Cover for the electronics end of a robot arm's joint. People work beside the arm and may touch it. Heights run along the joint's axis from its output face.

- Housing: a barrel 112 mm across, cut off at a slant. The cut crosses the axis at 99 mm and rises at 21 degrees toward the side where the arm's next link branches off.
- Six M3 threads in that slanted face, parallel to the axis, on a 50.5 mm radius, at 30 degrees from the branch side and every 60. Screws are M3 x 12.
- Inside: a round plate and a circuit board up to 92 mm across; the board's plugs reach 113.5 mm, and its wires bow up to 119 mm near the axis.
- Nothing may stand higher than 145 mm.
- No sharp edges or proud screw heads. Light knocks only.
- Must come off for service without touching the wiring.
- 240 a year, coloured.

A slanted seam, a domed top and six deep screw pockets would take an awkward mould, and 240 a year don't call for one. I print the cap in PA12 powder, which needs no supports, then smooth and paint it.

The wall is 2.5 mm. The crown crosses the axis at 125 mm, just clear of the wires, and tilts 9 degrees the same way as the seam. On its low side the inner face is still about 114 mm high at the board's edge, just over the plugs. Its rim is rounded over about 6 mm for the people beside it.

Six pillars, 9 mm across, stand on the threads. The screw heads bear 6 mm above the seam, deep in pockets, so a 12 mm screw has 6 mm left for the housing and nothing stands proud.

The pockets lie near the outside. They reach 53.5 mm from the axis, and the side is only 54 mm out at its top, so a closed pocket would thin the wall to 0.5 mm and end in a knife edge on the rounded rim, where a hand can meet it. Each pocket therefore opens outward through the side, 5.9 mm wide from the head's seat up. The heads reach 53.3 mm and stay inside the side, and the wall between pocket and wiring is still about 1 mm at its thinnest. The pockets' edges print square, so they are sanded to a 0.5 mm radius before the cap is smoothed and painted.

At the seam a lip 1.8 mm high stands 0.5 mm outside the barrel, which hides small errors between casting and print. No wiring is fixed to the cap, so it lifts straight off.

CAD program (build123d, mm):

```python
"""Large cap."""

from dataclasses import dataclass
from math import atan2, cos, degrees, radians, sin, tan
from build123d import *

TUBE_SKIM = 0.5
GAP = 0.5
CAP_SLOPE = 21
CAP_WALL = 2.5
CAP_LIP = 1.8
BOSS_D = 9
EAR_T = 2.5


@dataclass(frozen=True)
class Size:
    """One size of arm joint. Heights run from the output face toward the cap; the branch points along +x."""

    name: str
    d: float
    cross: float  # height of the branch's axis
    branch: float  # from the joint's axis to the face of what the branch carries
    cap: tuple  # seam above the branch's axis, crown above it, tilt of the crown, edge radius
    cap_screws: tuple  # thread, length, radius, count, first angle
    spigot: tuple  # diameter, length, bore
    radial: tuple  # thread, length, count
    gear: tuple  # size, diameter, flexspline, cup length, spline width
    boss: tuple  # diameter, bore and thickness of the flexspline's boss
    boss_screws: tuple  # thread, length, circle, count
    seal: tuple  # bore and width of the output's lip seal
    shaft_seal: tuple  # bore, outside and width of the seal in the bulkhead
    tube_seal: tuple  # outside and width of the seal in the wave generator
    roller: tuple  # race, width
    gear_screws: tuple  # thread, length, circle, count
    flange_screws: tuple  # thread, length, circle, count
    bulkhead: float
    motor: tuple  # stator, rotor, rotor bore, length
    end_turns: tuple  # diameter and depth of their recess in the bulkhead
    ball: tuple  # number, bore, inner ring, outside, width
    nest: float  # how far the rear bearing lies inside the stator
    tube: tuple  # outside and bore of the cable tube
    room: float  # bore of the housing round the bearing plate, brake and board
    posts: tuple  # radius, first angle, length of the stud
    brake: tuple  # diameter, length
    torque: tuple  # motor, joint rated, joint peak, brake in N m
    wires: tuple  # across one wire of the incoming bus and one of the motor
    port: float  # the board's two holes for the bus
    angles: tuple  # of the motor's lead, the brake's lead and the encoder heads
    sockets: tuple  # for each of the circuit board's six sockets, direction and distance from the hole of its lead

    r = property(lambda j: j.d / 2)
    neck = property(lambda j: j.d / 2 - GAP)
    radial_z = property(lambda j: -(j.spigot[1] + GAP) / 2)
    rim = property(lambda j: j.cross + j.cap[0])
    crown = property(lambda j: j.cross + j.cap[1])
    wall = property(lambda j: min(j.gear[1] / 2 + 4.5, j.room / 2 + 3.5))
    cup_z = property(lambda j: j.seal[1] + j.roller[1])
    gear_z = property(lambda j: j.cup_z + j.gear[3])
    spline_z = property(lambda j: j.gear_z - j.gear[4])
    hub_z = property(lambda j: max(j.spline_z - j.tube_seal[1], j.cup_z + j.boss[2] + j.boss_screws[0] + GAP))
    shaft_z = property(lambda j: j.hub_z + j.tube_seal[1])
    seat_z = property(lambda j: j.gear_z + j.shaft_seal[2])
    front_z = property(lambda j: j.seat_z + j.ball[4])
    motor_z = property(lambda j: j.gear_z + j.bulkhead)
    stack_z = property(lambda j: j.motor_z + j.end_turns[1])
    ledge_z = property(lambda j: j.motor_z + j.motor[3] + 1)
    rear_z = property(lambda j: j.ledge_z - j.nest)
    plate_t = property(lambda j: j.ball[4] + 2 - j.nest)
    brake_z = property(lambda j: j.ledge_z + j.plate_t)
    ring_z = property(lambda j: j.brake_z + j.brake[1] + GAP)
    board_z = property(lambda j: j.ring_z + 6)
    board_r = property(lambda j: j.room / 2 - 0.5)
    notch = property(lambda j: j.board_r - j.port / 2 - 1)
    lead_slot = property(lambda j: round(3 * j.wires[1] + 1.2))
    tube_seat = property(lambda j: j.tube[0] - TUBE_SKIM)
    post_l = property(lambda j: j.board_z - j.brake_z - EAR_T)
    head_z = property(lambda j: j.gear_z + 1.8 * j.gear_screws[0] - j.gear_screws[1])


LARGE = Size("Large", 112, 61, 72, cap=(38, 63, 9, 6), cap_screws=(3, 12, 50.5, 6, 30), spigot=(100, 13, 84), radial=(4, 12, 8),
             gear=(25, 85, 64, 34, 10), boss=(40, 20, 3), boss_screws=(6, 12, 30, 8), seal=(70, 4), shaft_seal=(22, 28, 4), tube_seal=(22, 3),
             roller=(62, 14), gear_screws=(4, 50, 76, 12), flange_screws=(5, 16, 46, 12),
             bulkhead=6.5, motor=(76, 46, 30, 25), end_turns=(70, 6), ball=(6705, 25, 26.8, 32, 4), nest=2, tube=(16, 14), room=92,
             posts=(41.5, 100, 16), brake=(56, 12), torque=(1.2, 87, 150, 1.5), wires=(2.6, 2.2), port=13, angles=(238, 125, 215),
             sockets=((145, 30), (110, 18), (155, 26), (200, 20), (15, 20), (345, 7)))
METRIC = {2.5: (0.45, 2.05, 2.9, 4.5, 2), 3: (0.5, 2.5, 3.4, 5.5, 2.5), 4: (0.7, 3.3, 4.5, 7, 3), 5: (0.8, 4.2, 5.5, 8.5, 4),
          6: (1, 5, 6.6, 10, 5), 8: (1.25, 6.8, 9, 13, 6), 12: (1.75, 10.2, 13.5, 18, 10)}
UP = (Align.CENTER, Align.CENTER, Align.MIN)
CUT = Mode.SUBTRACT


def polygon(points, plane=Plane.XY):
    return plane * Face(Wire.make_polygon(points))


def section(points, lead_in=0.0):
    """Half section of a round piece from (radius, height) corners, with its outside square corners chamfered."""
    corners = [Vector(*p) for p in points]
    turn = sum(a.cross(b).Z for a, b in zip(corners, corners[1:] + corners[:1]))
    broken = []
    for before, corner, after in zip(corners[-1:] + corners, corners, corners[1:] + corners[:1]):
        a, b = before - corner, after - corner
        if lead_in and corner.X > 0 and abs(a.dot(b)) < 1e-6 and b.cross(a).Z * turn > 0 and min(a.length, b.length) > 2.4 * lead_in:
            broken += [corner + a.normalized() * lead_in, corner + b.normalized() * lead_in]
        else:
            broken.append(corner)
    return polygon(broken, Plane.XZ)


def hole_tool(points):
    return Solid.revolve(section([(0, points[0][1]), *points, (0, points[-1][1])]), 360, Axis.Z)


def counterbored(m, depth, above):
    """The head bears at the origin."""
    head, shank = METRIC[m][3] / 2 + 0.25, METRIC[m][2] / 2
    return hole_tool([(head, above), (head, 0), (shank, 0), (shank, -depth)])


def holes(tool, places):
    add([place * tool for place in places], mode=CUT)


def circle_of(d, count, z=0.0, first=0.0, turn=Pos()):
    return [Rot(0, 0, first + k * 360 / count) * Pos(d / 2, 0, z) * turn for k in range(count)]


def plan_points(places):
    return [(p.position.X, p.position.Y) for p in places]


def cap_screw_places(j, lift=0.0):
    _, _, radius, count, first = j.cap_screws
    return [Pos(x, y, j.rim + lift + x * tan(radians(CAP_SLOPE))) for x, y in plan_points(circle_of(2 * radius, count, first=first))]


def cap_seat(j):
    return j.cap_screws[1] / 2


def cap_form(j, wall=0.0):
    """From the slanted seam to the tilted crown, with a lip, a drafted side and a round edge."""
    _, _, tilt, edge = j.cap
    side, top = j.r - j.d / 56 - wall, j.crown - wall
    if wall:
        rows = [(j.r - wall, j.rim - wall, CAP_SLOPE), (side - 0.4, top - edge / 3, tilt), (side - edge / 2, top, tilt)]
    else:
        rows = [(j.r + GAP, j.rim, CAP_SLOPE), (j.r + GAP, j.rim + CAP_LIP, CAP_SLOPE), (j.r - GAP / 2, j.rim + CAP_LIP + 0.6, CAP_SLOPE)]
        rows += [(side - edge * (1 - cos(a)), top - 0.6 * edge * (1 - sin(a)), tilt) for a in map(radians, (0, 30, 60, 90))]
    return [(Pos(0, 0, z) * Rot(0, -lean, 0)) * Face(Wire([Edge.make_ellipse(r / cos(radians(lean)), r)])) for r, z, lean in rows]


j = LARGE

m, (_, _, tilt, edge) = j.cap_screws[0], j.cap
with BuildPart() as room:
    loft(cap_form(j, CAP_WALL), ruled=True)
    with Locations(cap_screw_places(j)):
        Cylinder(BOSS_D / 2, j.d, mode=CUT)
with BuildPart() as p:
    loft(cap_form(j), ruled=True)
    with BuildSketch(Plane(Pos(0, 0, j.crown) * Rot(0, -tilt, 0))):  # a raised round panel inside the screws
        Circle(j.cap_screws[2] - BOSS_D / 2)
    extrude(amount=edge / 6, taper=60)
    add(room.part, mode=CUT)
    Cylinder(j.room / 2 + 0.4, j.brake_z + GAP, align=UP, mode=CUT)
    holes(counterbored(m, 10, 40), cap_screw_places(j, cap_seat(j)))
    for at in cap_screw_places(j, cap_seat(j)):  # the pockets open to the side; their edges are sanded to a 0.5 mm radius
        with Locations(at * Rot(0, 0, degrees(atan2(at.position.Y, at.position.X)))):
            Box(BOSS_D, METRIC[m][3] + 0.4, j.r, align=(Align.MIN, Align.CENTER, Align.MIN), mode=CUT)

result = p.part
```
